The servo's top cover closes the gear room, guides the output and carries the mount. Heights are from the servo's bottom face, x from its middle.

It sits on a 23 x 12 mm case at 16.5, over lips 21.1 x 10.1 mm and 0.7 high, cut out to 2.7 round each screw. That face also rests on the customer's panel: two 2 mm screws, 28 apart.

The output, at x -5.5, has a 5.0 mm journal above a collar ending at 24.75. Its wheel, 9.72 across, ends at 23.7. A lug on it, 41.5 degrees wide, radius 2.5 to 4.86, rises to 24.75; it points to -x at neutral and must be stopped at 100 degrees each way. The arm's hub needs the space above 26.0, up to 4 mm from the output's axis.

A 1.2 mm pin at x 0.7 ends at 25.45; its gear ends at 23.7. Wheels lower down are up to 9.96 across. Four 1 mm tapping screws on 21 x 10 end at 21.0.

The journal pushes sideways with about 70 N. No mould slides; 300,000 a year.

Bearing and pin socket both set gear centres, so they belong in one piece and on one mould core. It is moulded in nylon, with the two seats placed 0.6% closer to allow for swelling in room air.

The shoulder stays low at 22.1 mm, and only a two-lobed tower rises to 25.6 mm over the output and the pin. Its walls are 0.7 mm where the wheels pass. A ring 0.3 mm high lengthens the output's bore to 1.0 mm, of which 0.7 mm is left at full size above the lead-in; 70 N on 5 x 0.7 mm is 20 MPa. The bore is 5.08 mm.

Two 30-degree blocks hang from the roof to 23.9 mm, 0.2 mm above the wheel, and catch the lug. The pin's socket comes down to 23.85 mm and leaves its gears 0.15 mm of end play.

The screws cut their thread in 0.8 mm holes over about 4 mm. The ears are 1.9 mm thick, pocketed by 0.9 mm from below so that they don't sink.

CAD program (CadQuery, mm):

```python
"""Top cover."""

import math
import cadquery as cq

LENGTH = 23
WIDTH = 12
CORNER_R = 0.5
EDGE_R = 0.25
UPPER_SEAM = 16.5
SHOULDER = 22.1
WALL = 0.9
DRAFT = 0.5
SEAT_FIT = 0.02  # on the diameter of a push fit
LEAD_IN, MOUTH = 0.2, 0.3  # chamfers, and the depth of a bore's lead-in
POST_D = 2.6  # round each case screw
ROOM_R, FLOOR_R = 0.45, 0.3  # inside corners
OUTPUT_X = -5.5
CENTRES = 6.2
MOTOR_CENTRES = 5.7
PIN_X = OUTPUT_X + CENTRES
MOTOR_X = PIN_X + MOTOR_CENTRES
EAR_SPAN = 32.3
EAR_T = 1.9
EAR_PITCH = 28  # micro servo mount: two 2 mm screws, cut-out 23.5 x 12.5
EAR_HOLE_D = 2.1
EAR_SLOT = 1.2
EAR_RIM = 0.6
EAR_POCKET = 0.9
TOWER_TOP = 25.6
LARGE_LOBE_D = 12.8
SMALL_LOBE_D = 7
LOBE_BLEND_R = 1.2
RING_D, RING_H = 8, 0.3
BOSS_D, BOSS_H = 2.8, 0.6
TOWER_ROOF = TOWER_TOP - 0.7
GEAR_WALL = 0.7  # where the wheels pass
SOCKET_D = 2.4  # upper seat of the gear pin
PILOT_D = 0.8
STOP_R, STOP_OUTER_R, STOP_ARC = 3, 5.9, 30  # radii and degrees of each stop block
DECK = 14.9
RECESS_DEPTH = 1
SCREW_PITCH_X, SCREW_PITCH_Y = 21, 10
SCREW_L = 20
SCREW_LEAD = 0.32
SCREW_ROOM = 0.5  # past the tip
SCREW_HOLE_D = 1.3  # mouth of each pilot hole
STAGE_1_FACE = 0.8
STAGE_2_FACE = 0.9
STAGE_3_FACE = 2
STAGE_4_FACE, STAGE_4_WHEEL = 4.2, 26
END_PLAY = 0.15  # of each stack
WHEEL_GAP, STOP_GAP = 0.25, 0.2  # between wheels, and under the stop blocks
GEAR_A_Z = DECK + END_PLAY
GEAR_B_Z = GEAR_A_Z + STAGE_1_FACE + WHEEL_GAP
GEAR_C_Z = GEAR_B_Z + STAGE_2_FACE + WHEEL_GAP
OUTPUT_Z = GEAR_C_Z + STAGE_3_FACE + WHEEL_GAP
GEAR_C_TOP = OUTPUT_Z + STAGE_4_FACE
PIN_D = 1.2
JOURNAL_D, JOURNAL_PLAY = 5, 0.08
LUG_ARC = 3 * 360 / STAGE_4_WHEEL  # degrees: the lug fills three gaps that never mesh
TRAVEL = 90  # degrees each way, for pulses of 500 to 2500 microseconds
OVERTRAVEL = 10  # degrees on to the hard stops


def level(z):
    return cq.Workplane("XY", origin=(0, 0, z))


def polar(radius, angle):
    return radius * math.cos(math.radians(angle)), radius * math.sin(math.radians(angle))


def drafted(outline, start, end):
    """An outline drawn from one height to another, narrowing on its way by the mould's draft."""
    return level(start).placeSketch(outline).extrude(end - start, taper=DRAFT)


def hollow(outline, start, floor):
    """A drafted room with rounded corners at its floor."""
    return drafted(outline, start, floor).faces(">Z").edges().fillet(FLOOR_R)


def case_outline(length=LENGTH):
    return cq.Sketch().rect(length, WIDTH).vertices().fillet(CORNER_R)


def room_outline():
    """The inside of the case, with a screw post in each corner."""
    return (
        cq.Sketch()
        .rect(LENGTH - 2 * WALL, WIDTH - 2 * WALL)
        .rarray(SCREW_PITCH_X, SCREW_PITCH_Y, 2, 2)
        .circle(POST_D / 2, mode="s")
        .reset()
        .clean()
        .vertices()
        .fillet(ROOM_R)
    )


def tower_outline(inset):
    """Two lobes, cut flat where they meet the sides and the end of the case."""
    return (
        cq.Sketch()
        .push([(OUTPUT_X, 0)])
        .circle(LARGE_LOBE_D / 2 - inset)
        .push([(PIN_X, 0)])
        .circle(SMALL_LOBE_D / 2 - inset)
        .reset()
        .rect(LENGTH - 2 * inset, WIDTH - 2 * inset, mode="i")
        .reset()
        .clean()
        .vertices()
        .filter(lambda v: abs(v.Center().y) > 1)
        .fillet(LOBE_BLEND_R)
    )


def sector(base, inner, outer, start, end):
    """Part of a ring, from one angle to the other."""
    middle = (start + end) / 2
    return (
        base.moveTo(*polar(outer, start))
        .threePointArc(polar(outer, middle), polar(outer, end))
        .lineTo(*polar(inner, end))
        .threePointArc(polar(inner, middle), polar(inner, start))
        .close()
    )


def led_in_bore(radius, depth, mouth_radius, mouth_depth):
    """A cutter for a bore that goes up from the origin, with a conical mouth."""
    return (
        cq.Workplane("XZ")
        .polyline([(0, 0), (mouth_radius, 0), (radius, mouth_depth), (radius, depth), (0, depth)])
        .close()
        .revolve()
    )


def seats(swell):
    """The places of output, gear pin and motor in a case part that has yet to swell by so much."""
    return [x / (1 + swell) for x in (OUTPUT_X, PIN_X, MOTOR_X)]


swell = 0  # drawn as it is in room air; 0.006 places the seats for the mould

output_x, pin_x, _ = seats(swell)
ears = drafted(case_outline(EAR_SPAN), UPPER_SEAM, UPPER_SEAM + EAR_T).faces(">Z").edges().fillet(EDGE_R)
tower = drafted(tower_outline(0), UPPER_SEAM, TOWER_TOP).faces(">Z").edges().fillet(EDGE_R)
cover = drafted(case_outline(), UPPER_SEAM, SHOULDER).faces(">Z").edges().fillet(EDGE_R)
cover = cover.union(ears).union(tower)

# Ring round the output, and boss over the gear pin
ring = level(TOWER_TOP).center(OUTPUT_X, 0).circle(RING_D / 2).extrude(RING_H)
boss = level(TOWER_TOP).center(PIN_X, 0).circle(BOSS_D / 2).extrude(BOSS_H)
cover = cover.union(ring.faces(">Z").edges().fillet(RING_H / 2))
cover = cover.union(boss.faces(">Z").edges().fillet(EDGE_R))

# Slotted ear holes, and two pockets under each ear
ear_holes = level(UPPER_SEAM).rarray(EAR_PITCH, 1, 2, 1).circle(EAR_HOLE_D / 2).extrude(EAR_T)
ear_slots = level(UPPER_SEAM).rarray(EAR_SPAN, 1, 2, 1).rect(EAR_SPAN - EAR_PITCH, EAR_SLOT).extrude(EAR_T)
pockets = (
    cq.Sketch()
    .rect(EAR_SPAN - 2 * EAR_RIM, WIDTH - 2 * EAR_RIM)
    .rect(LENGTH + EAR_RIM, WIDTH, mode="s")
    .rect(EAR_SPAN, EAR_SLOT + 2 * EAR_RIM, mode="s")
    .rarray(EAR_PITCH, 1, 2, 1)
    .circle(EAR_HOLE_D / 2 + EAR_RIM, mode="s")
    .reset()
    .clean()
    .vertices()
    .fillet(EDGE_R)
)
cover = cover.cut(ear_holes).cut(ear_slots)
cover = cover.cut(level(UPPER_SEAM).placeSketch(pockets).extrude(EAR_POCKET))

# Gear room
cover = cover.cut(hollow(room_outline(), UPPER_SEAM, SHOULDER - WALL))
cover = cover.cut(hollow(tower_outline(GEAR_WALL), UPPER_SEAM, TOWER_ROOF))

# Two blocks that stop the output's lug
stop = 180 - TRAVEL - OVERTRAVEL - LUG_ARC / 2
stop_z = GEAR_C_TOP + STOP_GAP
for start in (stop - STOP_ARC, -stop):
    block = sector(level(stop_z).center(OUTPUT_X, 0), STOP_R, STOP_OUTER_R, start, start + STOP_ARC)
    cover = cover.union(block.extrude(TOWER_ROOF - stop_z))

# Bearing of the output, and socket of the gear pin, both led in
bore = (JOURNAL_D + JOURNAL_PLAY) / 2
bearing = led_in_bore(bore, TOWER_TOP + RING_H - TOWER_ROOF, bore + LEAD_IN / 2, MOUTH)
cover = cover.cut(bearing.translate((output_x, 0, TOWER_ROOF)))
socket = GEAR_C_TOP + END_PLAY
pin_r = (PIN_D + SEAT_FIT) / 2
pin_hole = led_in_bore(pin_r, TOWER_TOP - socket, pin_r + LEAD_IN, MOUTH)
cover = cover.union(level(socket).center(pin_x, 0).circle(SOCKET_D / 2).extrude(TOWER_ROOF - socket))
cover = cover.cut(pin_hole.translate((pin_x, 0, socket)))

# Pilot holes of the case screws
pilot = led_in_bore(
    PILOT_D / 2, RECESS_DEPTH + SCREW_L + SCREW_ROOM - UPPER_SEAM, SCREW_HOLE_D / 2, 2 * SCREW_LEAD
).val()
cover = cover.cut(
    level(UPPER_SEAM)
    .rarray(SCREW_PITCH_X, SCREW_PITCH_Y, 2, 2)
    .eachpoint(lambda place: pilot.moved(place), True)
)

result = cover
```
